A robot's tail castor needs a carrier behind the base plate. The robot also tends to pitch forward about its drive axle at x = -124, so this part has to bring at least 6.5 kg, centred 300 mm or more behind that axle.

Datum: the plate's top face is z = 0, x runs back, y across. The plate is 5 mm thick and ends at x = 194.

- Plate screws, M6 from below: (124, ±26), (178, ±26).
- Castor stem, M12 x 18 from below: (308, 0). Its wheel pushes up with 400 N at most at x = 351.
- Tail cover: two 12 mm bosses come down to z = 30 at x = 236 and 266, and are screwed with M4 from below.
- Room: nuts at x = 14 and 102 leave 87 mm between them. A frame rail crosses at z = 48. The cover's inside ends at x = 337 at the bottom and 320 at z = 40, where it is 87 mm wide.

Indoor use, 50 a year.

The mass decides this part. A solid steel bar of 80 x 40 mm and 281 mm mean length weighs 80 x 40 x 281 x 7.85e-6 = 7 kg. Its middle lies about 304 mm behind the axle. Aluminium of the same size would bring 2.4 kg.

The width of 80 mm passes between the nuts, and the height of 40 mm stays 8 mm under the rail. Both are sizes of bright flat bar, so it is sawn to length and needs little milling.

The rear end is sawn at 20 degrees, from x = 328 at the bottom to 314 at the top, to stay inside the sloping cover.

Strength is no issue: 400 N x 173 mm at the last plate screw is 69 Nm over 21,300 mm3, about 3 MPa. The M6 threads are 14 mm deep and the M12 thread 21 mm, more than its stem. Two 13 mm seats, 10 mm deep, receive the cover's bosses, with 4.5 mm holes through for their screws. Powder coating keeps off rust.

CAD program (build123d, mm):

```python
"""Tail bar. Carries the castor. It is of steel: its 21 Nm bring the moment of the whole robot's weight to 93 Nm about the wheels (92 with both arms forward), against 89 Nm at their peak torque and 45 Nm from their brakes."""

from build123d import *

CASTOR_X = 308
PITCH = {3: 0.5, 4: 0.7, 5: 0.8, 6: 1.0, 8: 1.25, 12: 1.75, 22: 1.0}
TAP_DRILL = {3: 2.5, 4: 3.3, 5: 4.2, 6: 5.0, 8: 6.8, 12: 10.2}
CLEAR = {3: 3.4, 4: 4.5, 5: 5.5, 6: 6.6, 8: 9.0}


def both_sides(*points):
    return [(x, side * y) for x, y in points for side in (-1, 1)]


TAIL_BAR, TAIL_BAR_X, TAIL_BEVEL, TAIL_THREADS, TAIL_BOSS = (80, 40), (40, 321), 20, {6: 14, 12: 21}, (12, 30)  # the cover's bosses, and how high they sit in the bar
TAIL_BOLTS, TAIL_COVER_SCREWS = both_sides((124, 26), (178, 26)), [(236, 0), (266, 0)]
FAR = 600
HANGING = (Align.CENTER, Align.CENTER, Align.MAX)
FLIP = Rot(180, 0, 0)


def drilled(d, depth):
    Cylinder(d / 2, depth, align=HANGING, mode=Mode.SUBTRACT)


def tapped(d, depth):
    drilled(d, depth)
    drilled(TAP_DRILL[d], depth + 3 * PITCH[d])


def at(points, z=0, plane=Plane.XY):
    return [plane.location * Pos(x, y, z) for x, y in points]


def on(places, *inner):
    """The inner places, within each of the outer ones."""
    return [place * spot for place in places for spot in inner]


def under(points, z=0, plane=Plane.XY):
    return on(at(points, z, plane), FLIP)


TAIL_HOLES = {6: TAIL_BOLTS, 12: [(CASTOR_X, 0)]}

with BuildPart() as bar:
    with BuildSketch(Plane.YZ.offset(TAIL_BAR_X[0])):
        Rectangle(*TAIL_BAR, align=(Align.CENTER, Align.MIN))
    extrude(amount=FAR)
    split(bisect_by=Plane(Pos(TAIL_BAR_X[1], 0, TAIL_BAR[1] / 2) * Rot(0, 90 - TAIL_BEVEL, 0)), keep=Keep.BOTTOM)
    for d, points in TAIL_HOLES.items():
        with Locations(under(points)):
            tapped(d, TAIL_THREADS[d])
    with Locations(at(TAIL_COVER_SCREWS, TAIL_BAR[1])):
        drilled(TAIL_BOSS[0] + 1, TAIL_BAR[1] - TAIL_BOSS[1])
        drilled(CLEAR[4], TAIL_BAR[1])

result = bar.part
```
